The back half of a toy robot's head (37.4 wide, z = 45 to 75.1, up to 20 deep; mm from the floor under the neck, y backward from the seam) is screwed to a front with 3.5 bosses at x = ±8, z = 51.6 that reach y = 0.8, and 1.3 holes at x = ±8.5, z = 70.6. Its half neck turns 45° each way in an 8.3 bore above z = 43.35, between ribs at x = ±5.5, with a 6.5 by 1 friction ring and five wires inside. It holds a forward 3 mm lamp with a 3.8 flange at z = 60, ears with 2.6 pegs at x = ±17.7, z = 56, and, over an infrared receiver, a crest 7.2 wide from y = -9.5 to 11, underside z = 71.6, whose nose a thumb may press with 30 N; 200,000 a year.

Pressing the crest's nose is the hard case, since it overhangs the seam by 9.5 mm. A shelf under the crest spans from one pin's boss to the other, and two rails run on from it for 8 mm, under the crest's side walls. Each is 1.1 by 5 mm. With 15 N on each end, 6 × 15 × 8 / (1.1 × 5²) gives 26 MPa, which ABS bears. Wires drop between them.

The neck half has a 10.4 mm flange under the bore, an 8.1 mm journal and a groove with a 6.7 mm root, which squeezes the ring by a fifth. A lug on the flange has flanks cut so that they lie flat on the ribs at 45°.

Screws enter wells from behind, so none shows in front. Sockets 0.8 mm deep take the front's bosses, and 1.15 mm pins align the crown. A tube holds the lamp by its flange, slotted for the leads. The shell is moulded 1.3 mm thick.

CAD program (CadQuery, mm):

```python
"""Green head back."""

import math

import cadquery as cq

WALL = 1.3
RIB = 1.1
DRAFT = 0.6
SHELL_DRAFT = 1.5
CEMENT = 0.05  # gap of a cemented face
PIN_D = 1.15
PIN_L = 2
PIN_BOSS = 3.2
SCREW_CLEAR = 1.9
BOSS_D = 3.5
WELL_D = 3.6
CORD = 1
SQUEEZE = 0.2
GROOVE_W = 1.4
NECK_RING = 6.5
NECK_ROOT = NECK_RING + SQUEEZE
NECK_HOLE = NECK_RING + 2 * CORD - SQUEEZE
PLAY = 0.2  # of a moulded pivot, across and along it
NECK_SWING = 45
CEILING = 43.35
SCREW_FLOOR = 1.2
NECK_D, NECK_BORE, NECK_FLANGE, NECK_FLANGE_T = NECK_HOLE - PLAY, 4.5, 10.4, 1.3
NECK_STOP, NECK_LUG = 5.5, 3  # the lug's flanks lie flat on ribs this far from the axis; its half width
NECK_Z = CEILING - 0.05 - NECK_FLANGE_T
NECK_GROOVE = NECK_Z + NECK_FLANGE_T
# The skin's outline for x >= 0, from bottom to top, as (x, z)
GREEN_HALF = ((0, 45), (8, 45.3), (14, 47.3), (17.8, 52), (18.7, 58), (16.5, 65.7), (11.6, 71.4), (6, 74.3), (0, 75.1))
DEPTH = 19  # how far it rises along y
FULL = 2.2  # 2 is an ellipsoid, 5 a cushion
APEX = 59  # height of its crown
EAR = (17.7, 56, -8)  # x, z and tilt of the ear's seat
SEAT = 11.4  # diameter of that seat
CREST = (3.6, -9.5, 11, 71.6)  # half width, front, rear, underside
PINS = (8.5, 70.6)  # x, z of the pins in the seam
LAMP = (0, 60)
HEAD_SCREW, SPIGOT = (8, 51.6), 0.8
HEAD_SCREW_Y = SPIGOT + SCREW_FLOOR
EAR_PEG = 2.6
CREST_RAIL, RAIL_SHORT = 5, 1.5  # two rails carry the crest's side walls: their depth, and how far behind its nose they end
LAMP_FLANGE, LAMP_Y = 3.8, -2  # a 3 mm lamp


def sin(degrees):
    return math.sin(math.radians(degrees))


def cos(degrees):
    return math.cos(math.radians(degrees))


def both(half):
    """A half outline and its mirror image."""
    return [*half, *((-p[0], *p[1:]) for p in reversed(half) if p[0])]


def rect(u0, u1, v0, v1):
    return [(u0, v0), (u1, v0), (u1, v1), (u0, v1)]


def runs(points):
    """Each corner with the directions in which the outline reaches and leaves it."""
    for a, b, c in zip([points[-1], *points], points, [*points[1:], points[0]]):
        come = cq.Vector(b[0] - a[0], 0, b[1] - a[1]).normalized()
        go = cq.Vector(c[0] - b[0], 0, c[1] - b[1]).normalized()
        yield cq.Vector(b[0], 0, b[1]), (b[2] if len(b) > 2 else 0), come, go


def inset(points, by):
    """A counterclockwise outline, shrunk."""
    out = []
    for p, r, come, go in runs(points):
        q = p + cq.Vector(-come.z - go.z, 0, come.x + go.x) * (by / (1 + come.dot(go)))
        turn = math.copysign(1, come.x * go.z - come.z * go.x)
        out.append((q.x, q.z, r and max(r - by * turn, 0.1)))
    return out


def loop(points, y):
    """An outline of (x, z) or (x, z, corner radius) at this y."""
    level = cq.Vector(0, y, 0)
    bends = []
    for p, r, come, go in runs(points):
        p = p + level
        if r:
            half = come.getAngle(go) / 2
            cut = r * math.tan(half)
            middle = p + (go - come).normalized() * (r / math.cos(half) - r)
            bends.append((p - come * cut, middle, p + go * cut))
        else:
            bends.append((p,))
    edges = []
    for bend, following in zip(bends, [*bends[1:], bends[0]]):
        if len(bend) > 1:
            edges.append(cq.Edge.makeThreePointArc(*bend))
        edges.append(cq.Edge.makeLine(bend[-1], following[0]))
    return cq.Wire.assembleEdges(edges)


def prism(points, start, end, draft=DRAFT):
    """The outline at start, drawn along y to end and narrowing by the draft."""
    far = inset(points, abs(end - start) * math.tan(math.radians(draft)))
    return cq.Workplane(obj=cq.Solid.makeLoft([loop(points, start), loop(far, end)], True))


def lens(points, half):
    """The outline drawn both ways from a parting plane through the origin."""
    far = inset(points, half * math.tan(math.radians(DRAFT)))
    return cq.Workplane(obj=cq.Solid.makeLoft([loop(far, -half), loop(points, 0), loop(far, half)], True))


def post(at, start, end, d, draft=0):
    """A pin or hole along y of diameter d at start, narrowing by the draft."""
    length = abs(end - start)
    base = cq.Vector(at[0], start, at[1])
    way = cq.Vector(0, math.copysign(1, end - start), 0)
    if draft:
        solid = cq.Solid.makeCone(d / 2, d / 2 - length * sin(draft), length, base, way)
    else:
        solid = cq.Solid.makeCylinder(d / 2, length, base, way)
    return cq.Workplane(obj=solid)


def upright(start, end, d):
    """A cylinder on the neck's axis."""
    return cq.Workplane("XY", origin=(0, 0, start)).circle(d / 2).extrude(end - start)


def pair(part):
    """A feature on the left, and its mirror image on the right."""
    return part.mirror("YZ", union=True)


def ears(part):
    """A feature drawn about the origin, put on both ears' seats."""
    x, z, tilt = EAR
    return pair(part.rotate((0, 0, 0), (0, 1, 0), -tilt).translate((x, 0, z)))


def ear_post(start, end, d):
    return ears(cq.Workplane("YZ", origin=(start, 0, 0)).circle(d / 2).extrude(end - start))


def swell(grow, rise):
    """How large the dome's section is at this share of its depth."""
    lean = sin(SHELL_DRAFT) * (DEPTH + grow) / min(max(p[0] for p in GREEN_HALF), GREEN_HALF[-1][1] - APEX, APEX - GREEN_HALF[0][1])
    return max(1 - rise ** FULL, 0) ** (1 / FULL) * (1 - lean * rise)


def section(grow, y):
    size = swell(grow, y / (DEPTH + grow))
    points = [cq.Vector(x * size, y, APEX + (z - APEX) * size) for x, z, _ in inset(both(GREEN_HALF), -grow)]
    way = (points[1] - points[-1]).normalized()
    return cq.Wire.assembleEdges([cq.Edge.makeSpline([*points, points[0]], tangents=[way, way], scale=False)])


def dome(grow=0):
    """The skin as a solid, grown or shrunk by a wall: a loft through sections at even steps."""
    depth, width = DEPTH + grow, max(p[0] for p in GREEN_HALF)
    rises = [r for k in range(4000) if swell(grow, r := 1 - (1 - k / 4000) ** FULL) > 0.05]
    line = [(r * depth, swell(grow, r) * width) for r in rises]
    run = [0]
    for a, b in zip(line, line[1:]):
        run.append(run[-1] + math.dist(a, b))
    count = 12
    heights = [max(p[0] for p, s in zip(line, run) if s <= run[-1] * k / count + 1e-9) for k in range(count + 1)]
    return cq.Workplane(obj=cq.Solid.makeLoft([section(grow, y) for y in heights]))


half, nose, rear, under = CREST
top, outer = under - 0.12, half + 0.2
rail = rect(outer - RIB, outer, top - CREST_RAIL, top)
# A shelf under crest and receiver, from one pin's boss to the other, with the rails under it
cradle = both([(outer - RIB, top - RIB, RIB / 2), *rail[:2], (outer, top - RIB, RIB / 2), (PINS[0], top - RIB), (PINS[0], top)])

crest_slot = (
    cq.Workplane("XY", origin=(0, nose - 0.2, under))
    .box(2 * (half + 0.2), rear - nose + 0.4, 85 - under, centered=(True, False, False))
    .edges("|Z and >Y")
    .fillet(0.6 + 0.2)
    .intersect(lens(rect(-half - 0.16, half + 0.16, 60, 90), 13))
)

cavity = (
    dome(-WALL)
    .cut(ears(prism(rect(-WALL - 0.2, 3, -4.5, 4.5), 0, DEPTH, -DRAFT)))
    .cut(pair(post(PINS, 0, DEPTH, PIN_BOSS, -DRAFT)))
    .cut(prism(cradle, 0, DEPTH, -DRAFT))
    .cut(post(LAMP, LAMP_Y, DEPTH, LAMP_FLANGE + 2, -DRAFT))
    .cut(pair(post(HEAD_SCREW, 0, DEPTH, WELL_D + 2, -DRAFT)))
)

# Half a head with its half of the neck and of the ears' seats
flange = upright(NECK_Z, NECK_GROOVE + 1, NECK_FLANGE).intersect(lens(rect(-9, 9, NECK_Z - 1, NECK_GROOVE), NECK_FLANGE))
shell = (
    dome()
    .union(flange)
    .union(upright(NECK_Z, NECK_Z + 4.6, NECK_ROOT))
    .union(upright(NECK_GROOVE + GROOVE_W, NECK_Z + 4.6, NECK_D))
    .cut(prism(rect(-9, 9, NECK_Z - 2, NECK_Z), 0, DEPTH, -DRAFT))
    .union(ear_post(-4.5, 0.5, SEAT))
    .cut(ears(prism(rect(0, 3, -12, 12), 0, DEPTH, -DRAFT)))
    .cut(cq.Workplane("XY", origin=(0, -DEPTH, 0)).box(60, DEPTH, 90, centered=(True, False, False)))
    .cut(cavity)
    # What passes the seam: the wires' way, the crest and the ears' pegs
    .cut(upright(NECK_Z, NECK_Z + 6, NECK_BORE))
    .cut(crest_slot)
    .cut(ear_post(-3, 2, EAR_PEG + CEMENT))
)

lug = (
    cq.Workplane("XY", origin=(0, 0, NECK_Z))
    .polyline(both([
        (NECK_LUG, NECK_LUG),
        (NECK_LUG, (NECK_STOP - NECK_LUG * cos(NECK_SWING)) / sin(NECK_SWING)),
        (0.4, (NECK_STOP - 0.4 * cos(NECK_SWING)) / sin(NECK_SWING)),
    ]))
    .close()
    .extrude(NECK_FLANGE_T)
    .intersect(prism(rect(-9, 9, NECK_Z + 0.03, NECK_GROOVE - 0.03), 0, NECK_FLANGE))
)

back = (
    shell
    .union(pair(prism(rail, 0, nose + RAIL_SHORT)))  # the rails run on across the seam
    .union(post(LAMP, LAMP_Y, 0.5, LAMP_FLANGE + 2, -DRAFT))
    .cut(post(LAMP, LAMP_Y, LAMP_Y + 1, LAMP_FLANGE + 2 * CEMENT))
    .cut(post(LAMP, LAMP_Y, DEPTH - 2.2, LAMP_FLANGE - 0.4, DRAFT))
    .cut(prism(rect(-1.1, 1.1, LAMP[1] - 4, LAMP[1]), LAMP_Y, 6))  # for the lamp's leads
    .cut(pair(post(HEAD_SCREW, HEAD_SCREW_Y, DEPTH, WELL_D, -DRAFT)))
    .cut(pair(post(HEAD_SCREW, -0.1, SPIGOT, BOSS_D + 0.15)))
    .cut(pair(post(HEAD_SCREW, 0, HEAD_SCREW_Y + 1, SCREW_CLEAR)))
    .union(lug)
    .union(pair(post(PINS, 0.2, -PIN_L, PIN_D)))
    .union(pair(post(PINS, -PIN_L, -PIN_L - 0.3, PIN_D, 45)))
)

result = back
```
